On the right of a robot's upper arm, a toothed belt drives the elbow joint. The opening needs a lid that keeps fingers, chips and coolant out and comes off for belt changes.

Positions are x,z in mm from the base axis and the floor, arm upright.
- Smooth seam through (-24,499) (3,506) (22,516) (28,537) (30,572) (38,610) (51,645) (68,673) (81,700) (82,728) (70,754) (47,772) (18,778) (-12,771) (-38,751) (-61,716) (-78,673) (-90,631) (-93,595) (-88,558) (-75,526) (-59,510) (-43,500)
- M4 threads, 11 deep, at (43,767) (-36,744) (74,697) (-74,667) (36,624) (-87,608) (23,565) (-25,505)
- Gasket between, 0.85 thick when squeezed
- Turning pulleys: 47 across at (20,715), reaching 20 above the rim; 41 across at (-35,559.5), reaching 18
- Fixed gear housing under the elbow pulley: 90 across at (20,715), reaching 9 above the rim with its screw heads
- Height limit 50 above the rim
- 200 a year

The elbow pulley sets the height. It reaches 20 mm above the rim, so a cover 25 mm high with a 3.5 mm wall has its inner face at 0.85 + 21.5 = 22.35 mm and clears the pulley by 2.35. More height would only make the arm wider.

I cast it in sand from A356, since the outline curves everywhere and 200 a year doesn't carry a permanent mould. The seam is then faced and the screw holes drilled from that face.

The flat outer face runs over both pulleys, and the flanks curve down to the seam round it. Eight 11 mm bosses stand on the seam plane and carry the screw force straight into the gasket. The screw heads sit in 8 mm recesses cut into the sloping flank, 10 or 12 mm above the seam.

CAD program (build123d, mm):

```python
"""Upper arm cover right. x and z run from the base axis and the floor; the seam lies at y = 0, and the crown points to -Y."""

import math
from collections import namedtuple
from functools import cache
from build123d import *

ELBOW_RISE = 30
FOREARM = 340
J4 = (0, ELBOW_RISE)  # y and z in the elbow housing, whose origin is on the elbow joint's axis
J5 = (FOREARM, 0)
CENTRE = (0, 0)
COVER_WALL = 3.5
STOCK = 2
DRAFT = math.tan(math.radians(1.5))
BOSS = 11  # round a cover screw
SHOULDER_CROWN = 34
ARM_CROWN = 25
ELBOW_HALF, ELBOW_R, ELBOW_REAR, ELBOW_FRONT, CAP_DEPTH = 51, 52, -58, 99.5, 48
FORE_CROWN = 23
WRIST_REAR = -50
WRIST_CAP_DEPTH = 22
SHOULDER_SIDE = [
    (-5, 188, -14, 253, 0), (30, 188, -2, 258, 0), (53, 190, 5, 262, 0.3), (61, 204, 9, 268, 0.9), (61, 240, 14, 280, 1), (61, 283, 24, 300, 1),
    (65, 321, 40, 328, 0.8), (77, 354, 55, 358, 0.4), (87, 380, 66, 383, 0.1), (91, 408, 70, 407, 0), (82, 441, 63, 430, 0), (56, 467, 45, 447, 0),
    (20, 476, 20, 453, 0), (-15, 467, -4, 447, 0), (-41, 441, -20, 428, 0), (-51, 406, -29, 400, 0), (-50, 373, -35, 372, 0), (-56, 344, -44, 347, 0),
    (-71, 320, -56, 324, 0), (-87, 301, -64, 304, 0.5), (-91, 278, -66, 282, 0.9), (-91, 251, -65, 263, 0.9), (-86, 225, -59, 250, 0.7),
    (-69, 201, -48, 246, 0.2), (-41, 190, -32, 248, 0)]
ARM_SIDE = [
    (-24, 499, -24, 518, 0), (3, 506, -3, 522, 0), (22, 516, 8, 529, 0), (28, 537, 11, 548, 0), (30, 572, 12, 577, 0), (38, 610, 18, 612, 0),
    (51, 645, 29, 649, 0), (68, 673, 46, 681, 0), (81, 700, 59, 705, 0), (82, 728, 63, 726, 0), (70, 754, 57, 744, 0), (47, 772, 42, 756, 0),
    (18, 778, 22, 759, 0), (-12, 771, 1, 752, 0), (-38, 751, -15, 736, 0), (-61, 716, -32, 706, 0), (-78, 673, -48, 668, 0), (-90, 631, -60, 630, 0),
    (-93, 595, -64, 595, 0), (-88, 558, -62, 560, 0), (-75, 526, -56, 534, 0), (-59, 510, -48, 523, 0), (-43, 500, -38, 517, 0)]
FORE_SIDE = [
    (225, -40, 225, -19, 0), (265, -43, 267, -24, 0), (305, -47, 305, -29, 0), (339, -49, 335, -31, 0), (365, -42, 352, -25, 0), (383, -24, 361, -14, 0),
    (389, 0, 364, 0, 0), (382, 24, 361, 14, 0), (364, 42, 352, 24, 0), (339, 48, 335, 28, 0), (305, 50, 305, 28, 0), (265, 51, 265, 29, 0),
    (220, 52, 220, 31, 0), (180, 54, 182, 34, 0), (151, 54, 159, 35, 0.2), (136, 47, 148, 31, 0.7), (123, 24, 144, 19, 1), (116, 0, 143, 5, 1),
    (122, -22, 144, -6, 1), (134, -42, 148, -14, 0.7), (153, -47, 161, -17, 0.2), (186, -42, 189, -18, 0)]
FLANK = [(0, 0, 0), (0.16, 0.015, 0.1), (0.32, 0.06, 0.21), (0.48, 0.17, 0.35), (0.64, 0.35, 0.5), (0.8, 0.58, 0.68), (0.93, 0.81, 0.86), (1, 1, 1)]
WRIST_ROWS = [(WRIST_REAR - 4, 30.5, 31.5, 31.5, 2.9), (-38, 32, 36, 36, 2.9), (-20, 33, 40.5, 40.5, 2.9), (-2, 32, 42, 42, 2.9)]
ELBOW_ROWS = [(ELBOW_REAR - 5, -69, 41), (-30, -70, 42), (0, -71, 42), (28, -71, 42), (52, -69, 40), (72, -62, 38), (86, -47, 40), (95, -29, 48), (ELBOW_FRONT + 4, -21, 51)]
CREASE_AT, CREASE_ANGLE, CREASE_FALL = (-14, 322), -67, 4.5  # across the shoulder cover's face
SWELL = [(189, -17, 189, -13), (225, -18, 225, -14), (265, -22, 252, -16), (295, -25, 266, -16), (300, -13, 265, -10), (277, 9, 247, 3), (250, 24, 228, 14),
         (220, 29, 208, 22), (184, 32, 182, 27), (161, 32, 163, 27), (149, 24, 153, 21), (145, 5, 149, 5), (149, -11, 153, -8), (163, -16, 164, -12)]
SWELL_RISE = 2
SHOULDER_SCREWS = [(54, 461, 15), (-36, 437, 15), (79, 376, 15), (-49, 347, 18), (-85, 255, 7), (53, 198, 4), (-29, 195, 10), (56, 297, 4)]
ARM_SCREWS = [(43, 767, 12), (-36, 744, 10), (74, 697, 10), (-74, 667, 10), (36, 624, 12), (-87, 608, 10), (23, 565, 12), (-25, 505, 12)]
FORE_SCREWS = [(147, 47, 9.5), (125, 0, 5.5), (146, -41.6, 5.5), (262, 45.5, 9.5), (262, -37, 9.5), (361, 37.5, 9.5), (361, -37.5, 9.5)]
CAP_SCREWS = [(24, 68.5, 12), (-24, 68.5, 12), (28, -47, 13), (-28, -47, 13)]  # y, z
WRIST_CAP_SCREWS = [(-20, -21, 7), (20, 21, 7)]
COVER_THREAD = 4
DIMPLE = (267, 2)
Thread = namedtuple("Thread", "pitch clear head key")
THREAD = {3: Thread(0.5, 3.4, 5.5, 2.5), 4: Thread(0.7, 4.5, 7, 3), 5: Thread(0.8, 5.5, 8.5, 4), 6: Thread(1, 6.6, 10, 5), 8: Thread(1.25, 9, 13, 6)}
LEAD_IN = 0.5


def way(up):
    return Vector(*[float(up[0] + "1") * (up[1] == k) for k in "XYZ"])


def opposite(up):
    return {"+": "-", "-": "+"}[up[0]] + up[1]


def spot(up, at, h):
    """The point h along the side `up`, at the other two coordinates `at`."""
    a, b = at[:2]
    return Vector({"X": (0, a, b), "Y": (a, 0, b), "Z": (a, b, 0)}[up[1]]) + way(up) * h


def level(up, at, h):
    return Plane(spot(up, at, h), (0, 1, 0) if up[1] == "X" else (1, 0, 0), way(up))


def polar(at, r, angle):
    return (at[0] + r * math.cos(math.radians(angle)), at[1] + r * math.sin(math.radians(angle)))


def spun(up, at, profile):
    """A solid of revolution from (radius, height) points."""
    place = level(up, at, 0)
    section = Face(Wire.make_polygon([place.from_local_coords((r, 0, h)) for r, h in profile]))
    return Solid.revolve(section, 360, Axis(place.origin, place.z_dir))


def rod(up, at, d, h0, h1, taper=0):
    """A cylinder from h0 to h1, or a cone that loses `taper` a side for each mm."""
    if taper:
        return spun(up, at, [(0, h0), (d / 2, h0), (d / 2 - taper * abs(h1 - h0), h1), (0, h1)])
    return Solid.make_cylinder(d / 2, abs(h1 - h0), level(up, at, min(h0, h1)))


def shape(up, points, h):
    """A closed outline of (a, b) corners or (a, b, radius) round corners."""
    edges, ends = [], []
    for before, here, after in zip(points[-1:] + points[:-1], points, points[1:] + points[:1]):
        p, r = spot(up, here, h), here[2] if len(here) > 2 else 0
        u, v = ((spot(up, other, h) - p).normalized() for other in (before, after))
        half = math.radians(u.get_angle(v)) / 2
        ends.append((p + u * (r / math.tan(half)), p + (u + v).normalized() * (r / math.sin(half) - r), p + v * (r / math.tan(half)), r))
    for (a, m, b, r), following in zip(ends, ends[1:] + ends[:1]):
        edges += [Edge.make_three_point_arc(a, m, b)] if r else []
        edges += [Edge.make_line(b, following[0])] if (b - following[0]).length > 1e-6 else []
    return Wire(edges)


def rect(a0, b0, a1, b1, r=0):
    return [(a0, b0, r), (a1, b0, r), (a1, b1, r), (a0, b1, r)]


def prism(up, points, h0, h1):
    return Solid.extrude(Face(shape(up, points, h0)), way(up) * (h1 - h0))


def grown(points, d):
    """A counter-clockwise outline of corners, d further out."""
    out = []
    for before, here, after in zip(points[-1:] + points[:-1], points, points[1:] + points[:1]):
        u, v = (Vector(*here[:2]) - Vector(*before[:2])).normalized(), (Vector(*after[:2]) - Vector(*here[:2])).normalized()
        move = Vector(u.Y + v.Y, -u.X - v.X) * (d / (1 + u.dot(v)))
        r = here[2] if len(here) > 2 else 0
        out.append((here[0] + move.X, here[1] + move.Y, r and max(r + d * math.copysign(1, u.cross(v).Z), 0.5)))
    return out


def inset(points, d):
    """A counter-clockwise smooth outline moved inward by d, one number or one for each point."""
    out = []
    for k, (before, here, after) in enumerate(zip(points[-1:] + points[:-1], points, points[1:] + points[:1])):
        u, v = (Vector(*here[:2]) - Vector(*before[:2])), (Vector(*after[:2]) - Vector(*here[:2]))
        along = (u / u.length**2 + v / v.length**2).normalized() * (d[k] if isinstance(d, list) else d)
        out.append((here[0] - along.Y, here[1] + along.X))
    return out


def curve(up, points, h, stretch=4):
    """A closed smooth outline, in stretches of so many points, or in one."""
    count, spots = len(points), [spot(up, p, h) for p in points]
    if not stretch:
        return Wire([Edge.make_spline(spots, periodic=True, parameters=list(range(count + 1)))])
    slopes = [Vector()] * count
    for _ in range(24):
        slopes = [((spots[(k + 1) % count] - spots[k - 1]) * 3 - slopes[(k + 1) % count] - slopes[k - 1]) / 4 for k in range(count)]
    stretches = [[k % count for k in range(first, min(first + stretch, count) + 1)] for first in range(0, count, stretch)]
    return Wire([Edge.make_spline([spots[k] for k in s], [slopes[s[0]], slopes[s[-1]]], parameters=list(range(len(s))), scale=False) for s in stretches])


def evened(levels, count=17):
    """Levels at even steps, on curves that never overshoot the given ones."""
    flat = [[h, *(v for p in points for v in p[:2])] for h, points in levels]
    steps = [math.hypot(b[0] - a[0], math.dist(a[1:], b[1:]) / math.sqrt(len(a) / 2)) for a, b in zip(flat, flat[1:])]
    rates = [[(v - u) / step for u, v in zip(a, b)] for a, b, step in zip(flat, flat[1:], steps)]
    slopes = [rates[0], *([2 * p * q / (p + q) if p * q > 0 else 0 for p, q in zip(a, b)] for a, b in zip(rates, rates[1:])), rates[-1]]
    out = []
    for i in range(count):
        s, k = i * sum(steps) / (count - 1), 0
        while k < len(steps) - 1 and s > steps[k]:
            s, k = s - steps[k], k + 1
        t, step = s / steps[k], steps[k]
        row = [(1 + 2 * t) * (1 - t) ** 2 * a + t * (1 - t) ** 2 * step * p + t * t * (3 - 2 * t) * b + t * t * (t - 1) * step * q for a, b, p, q in zip(flat[k], flat[k + 1], slopes[k], slopes[k + 1])]
        out.append((row[0], list(zip(row[1::2], row[2::2]))))
    return out


def lofted(up, levels, stretch=4):
    """A smooth solid through (height, outline) levels."""
    if len(levels) > 4:
        levels = evened(levels)
    return Solid.make_loft([curve(up, points, h, stretch) for h, points in levels])


def seam(rows):
    return [row[:2] for row in rows]


def flank(rows, crown):
    """The levels of a cover's outside, from its seam at 0 to its flat face."""
    return [(crown * h, [(x + (fx - x) * (full + (lean - full) * k), z + (fz - z) * (full + (lean - full) * k)) for x, z, fx, fz, k in rows]) for h, full, lean in FLANK]


def lining(levels, wall):
    """The levels of the room that lies one wall inside those given."""
    out = []
    for k, (h, points) in enumerate(levels):
        (h0, below), (h1, above) = levels[max(k - 1, 0)], levels[min(k + 1, len(levels) - 1)]
        drop, depths = wall * (h / levels[-1][0]) ** 1.5, []
        for p, q, a, b in zip(points, inset(points, 1), below, above):
            slope = math.atan2((b[0] - a[0]) * (q[0] - p[0]) + (b[1] - a[1]) * (q[1] - p[1]), h1 - h0)
            depths.append((wall - drop * math.sin(slope)) / math.cos(slope))
        out.append((h - drop, inset(points, depths)))
    return out


def with_skirt(levels, depth):
    """The levels carried on below the seam, as stock for facing it."""
    return [(-depth, inset(levels[0][1], -depth / 5)), *levels]


def egg(belly, r):
    """The elbow housing's section: a barrel round J4 over a narrower belly."""
    low = (0, belly + r)
    lean = math.degrees(math.asin(min((ELBOW_R - r) / max(ELBOW_RISE - low[1], 1), 0.25)))
    under = [polar(low, r, a) for a in (-90, -65, -40)]
    over = [polar(J4, ELBOW_R, a) for a in (2, 31, 60, 90)]
    apart = 8 * max(1 - (ELBOW_RISE - low[1]) / 40, 0)  # at the round front
    a, b = polar(low, r, -lean - 6 - apart), polar(J4, ELBOW_R, -lean - 6 + apart)
    side = [*under, ((a[0] * 6 + b[0]) / 7, (a[1] * 6 + b[1]) / 7 - 1), ((a[0] + b[0] * 3) / 4 + 0.5, (a[1] + b[1] * 3) / 4 + 1), *over]
    points = side + [(-y, z) for y, z in side[-2:0:-1]]
    return [(y * (ELBOW_HALF - 0.6) / ELBOW_R, z) for y, z in points]


def squircle(half, top, bottom, power):
    """A section between an ellipse and a rectangle."""
    points = []
    for c, s in (polar(CENTRE, 1, a) for a in range(-90, 270, 15)):
        r = (abs(c) ** power + abs(s) ** power) ** (-1 / power)
        points.append((half * r * c, (top if s > 0 else bottom) * r * s))
    return points


def dome(section, depth, wall=0):
    """The levels of a rounded cap on a section, or of its inside."""
    ys, zs = zip(*section)
    middle, high, start = (max(zs) + min(zs)) / 2, (max(zs) - min(zs)) / 2, math.sin(math.radians(3))
    return [((depth - wall) * (rise - start) / (1 - start), [(y * size * (1 - wall / max(ys)), middle + (z - middle) * size * (1 - wall / high)) for y, z in section])
            for size, rise in (polar(CENTRE, 1, a) for a in (3, 14, 26, 38, 50, 61, 71, 79, 85))]


Faced = namedtuple("Faced", "name up area top floor")
Pocket = namedtuple("Pocket", "name up outline top floor open", defaults=[0])  # open: how far inside the outline the casting is already open
Bored = namedtuple("Bored", "name up points d top floor cored fit", defaults=[0, False])
Drilled = namedtuple("Drilled", "name up points d top floor kind", defaults=["through"])  # through, flat, reamed or countersunk
RUN_OUT, SHORT_RUN_OUT = 3, 1.6  # pitches that the drill goes beyond the tap; the short one is for through holes, and where a blind one would leave too thin a floor
Tapped = namedtuple("Tapped", "name up points d top depth through run_out", defaults=[False, RUN_OUT])
Backfaced = namedtuple("Backfaced", "name up at d floor under hole")  # a face beyond a wall, reached through a hole
Slotted = namedtuple("Slotted", "name up ends d top floor")  # one straight pass of an end mill
Island = namedtuple("Island", "name up outline top floor reach")  # what stays when an end mill clears so far round it
OVERCUT = 3  # a cut starts this far above its nominal top


def tap_depth(f):
    return f.depth + 2.1 * THREAD[f.d].pitch * f.through


def drill_depth(f):
    return tap_depth(f) + (SHORT_RUN_OUT if f.through else f.run_out) * THREAD[f.d].pitch


def removed(f):
    """The metal that a feature takes away."""
    if isinstance(f, Faced):
        return [prism(f.up, rect(*f.area), f.floor, f.top + OVERCUT)]
    if isinstance(f, Pocket):
        return [prism(f.up, f.outline, f.floor, f.top + OVERCUT)]
    if isinstance(f, Island):
        return [prism(f.up, grown(f.outline, f.reach), f.floor, f.top + OVERCUT).cut(prism(f.up, f.outline, f.floor, f.top + OVERCUT))]
    if isinstance(f, Backfaced):
        return [rod(f.up, f.at, f.d, f.under, f.floor)]
    r, over = f.d / 2, f.top + OVERCUT
    if isinstance(f, Slotted):
        a, b = zip(*f.ends)
        return [prism(f.up, rect(min(a) - r, min(b) - r, max(a) + r, max(b) + r, r - 0.01), f.floor, over)]
    if isinstance(f, Tapped):
        core, end, low = r - THREAD[f.d].pitch / 2, f.top - tap_depth(f), f.top - drill_depth(f)
        profile = [(0, low - core * 0.36), (core, low), (core, end), (r, end), (r, f.top + 1), (0, f.top + 1)]
    elif isinstance(f, Bored) and f.fit:
        profile = [(0, f.floor), (r, f.floor), (r, f.top - LEAD_IN), (r + 2 * LEAD_IN, f.top + LEAD_IN), (0, f.top + LEAD_IN)]
    elif isinstance(f, Drilled) and f.kind == "countersunk":
        profile = [(0, f.floor), (r, f.floor), (r, f.top - r), (f.d + OVERCUT, over), (0, over)]
    else:
        profile = [(0, f.floor), (r, f.floor), (r, over), (0, over)]
    return [spun(f.up, at, profile) for at in f.points]


def machine(features):
    """Cuts the features from the piece that is being built."""
    for kinds in ((Faced,), (Pocket, Island, Backfaced, Slotted), (Bored,), (Drilled,), (Tapped,)):
        if tools := [tool for f in features if isinstance(f, kinds) for tool in removed(f)]:
            add(tools, mode=Mode.SUBTRACT, clean=False)


Casting = namedtuple("Casting", "form prints core")


def cast_piece(casting, features):
    with BuildPart() as piece:
        add(casting.form)
        add(casting.core, mode=Mode.SUBTRACT)
        machine(features)
    return piece.part


def cover_features(kind, up):
    levels, screws = COVERS[kind]
    a, b = zip(*levels[0][1])
    crown = levels[-1][0]
    return [
        Faced("seam", opposite(up), (min(a) - 6, min(b) - 6, max(a) + 6, max(b) + 6), STOCK, 0),
        *[Bored("room for the J5 pulley", opposite(up), [J5], 40, COVER_WALL + 2 - crown, COVER_WALL - 0.5 - crown)] * (kind == "forearm" and up == "-Y"),
        Drilled("screw holes", opposite(up), screws, THREAD[COVER_THREAD].clear, 0, -max(s[2] for s in screws) - 1),
        *(Drilled("screw heads", up, [s for s in screws if s[2] == seat], 8, min(crown, 30), seat, "flat") for seat in sorted({s[2] for s in screws}))]


def shell(up, outside, inside, screws, trim=None, raised=None):
    """A cover as cast. trim gives what is left off its outside and raised what stands on it, `depth` further in for its inside."""
    with BuildPart() as core:
        add(lofted(up, with_skirt(inside, STOCK + 0.5), 0))
        if raised:
            add(raised(COVER_WALL))
        add([rod(up, at, BOSS, -STOCK - 2, 45, -DRAFT) for at in screws], mode=Mode.SUBTRACT)
        if trim:
            add(trim(COVER_WALL), mode=Mode.SUBTRACT)
    with BuildPart() as form:
        add(lofted(up, with_skirt(outside, STOCK), 0))
        if raised:
            add(raised(0))
        if trim:
            add(trim(0), mode=Mode.SUBTRACT)
    return Casting(form.part, [], core.part)


DOMES = {"cap": (egg(*ELBOW_ROWS[0][1:]), CAP_DEPTH), "wrist cap": (squircle(*WRIST_ROWS[0][1:]), WRIST_CAP_DEPTH)}
COVERS = {
    "shoulder": (flank(SHOULDER_SIDE, SHOULDER_CROWN), SHOULDER_SCREWS),
    "arm": (flank(ARM_SIDE, ARM_CROWN), ARM_SCREWS),
    "forearm": (flank(FORE_SIDE, FORE_CROWN), FORE_SCREWS),
    "cap": (dome(*DOMES["cap"]), CAP_SCREWS),
    "wrist cap": (dome(*DOMES["wrist cap"]), WRIST_CAP_SCREWS)}


@cache
def cover_casting(kind, up):
    def facet(depth):  # the shoulder cover falls away behind its tear-shaped face
        crease, along = spot(up, CREASE_AT, SHOULDER_CROWN - depth), spot(up, polar(CENTRE, 1, CREASE_ANGLE), 0)
        behind = spot(up, polar(CENTRE, 1, CREASE_ANGLE - 90), 0)
        place = Plane(crease, along, way(up) + behind * math.tan(math.radians(CREASE_FALL)))
        return Solid.make_box(400, 400, 30, Plane(place.from_local_coords((-200, -200, 0)), place.x_dir, place.z_dir))

    def swell(depth):
        foot, top = (inset(points, depth * 0.6) for points in (seam(SWELL), [row[2:] for row in SWELL]))
        return lofted(up, [(FORE_CROWN - 0.3 - depth, foot), (FORE_CROWN + SWELL_RISE - depth, top)], 0)

    def dimple(depth):
        def oval(half, r):
            return rect(DIMPLE[0] - half - r, DIMPLE[1] - r, DIMPLE[0] + half + r, DIMPLE[1] + r, r - 0.5)
        return Solid.make_loft([shape(up, oval(4, r + depth * 0.9), h) for r, h in ((4.5, FORE_CROWN - 8 - depth), (6, FORE_CROWN - 3 - depth), (13, FORE_CROWN + SWELL_RISE + 0.5 - depth))])

    levels, screws = COVERS[kind]
    inside = dome(*DOMES[kind], COVER_WALL + 0.5) if kind in DOMES else lining(levels, COVER_WALL)
    return shell(up, levels, inside, screws, {"shoulder": facet, "forearm": dimple}.get(kind), swell if kind == "forearm" else None)


kind = "arm"
up = "-Y"

result = cast_piece(cover_casting(kind, up), cover_features(kind, up))
```
